- The plate joins a cantilevered sheet-metal bracket to a machine's upright front wall. The bracket carries the guard over a drive shaft.
- Datum: the bracket's top face, on its middle line, at the wall.
- Wall: steel, 8 thick, with two M8 threads 35 to each side of the middle and 45 below the datum.
- Bracket: an inverted channel of 4 mm steel, 128 wide and 66 deep at its root, joined to the plate permanently. Its top face is level with the datum.
- Above: a round flange of 216 stands out from the wall, with its centre 109 above the datum.
- Below: the wall is free for 100 mm.
- Load: about 100 N downward, 200 mm out from the wall.
- Indoors, painted to match the guard.
- 40 pieces a year.

The load tips the plate about its lower edge with 100 x 0.2 = 20 N m. The screws sit 45 below the top, so a plate 66 high leaves them a lever of 21 mm. Together they pull 20,000 / 21 = 950 N, which is little for two M8.

The same moment bends the plate along the screw line. At 10 thick, with two 9 mm holes in a width of 136, the stress is about 10 MPa. A plate of 4 would be strong enough, but (10/4)³, or nearly 16 times, as flexible, and the guard would sway.

I laser cut it from S235, which welds well to the bracket. The width of 136 leaves a ledge of 4 on each side of the channel for the weld. The top edge is straight and level with the bracket, so it passes 1 mm under the round flange.

CAD program (CadQuery, mm):

```python
"""Bracket plate."""

import cadquery as cq

GUARD_HALF = 62
BRACKET_ROOT_H = 66
BRACKET_PLATE_T = 10
BRACKET_SCREW_Y, BRACKET_SCREW_DOWN = 35, 45
CLEAR = {3: 3.4, 4: 4.5, 5: 5.5, 6: 6.6, 8: 9, 10: 11, 12: 13.5, 16: 17.5}

plate = (
    cq.Workplane("YZ")
    .center(0, -BRACKET_ROOT_H / 2)
    .rect(2 * GUARD_HALF + 12, BRACKET_ROOT_H)
    .extrude(BRACKET_PLATE_T)
)
screw_holes = (
    cq.Workplane("YZ")
    .pushPoints([(-BRACKET_SCREW_Y, -BRACKET_SCREW_DOWN), (BRACKET_SCREW_Y, -BRACKET_SCREW_DOWN)])
    .circle(CLEAR[8] / 2)
    .extrude(BRACKET_PLATE_T)
)

result = plate.cut(screw_holes)
```
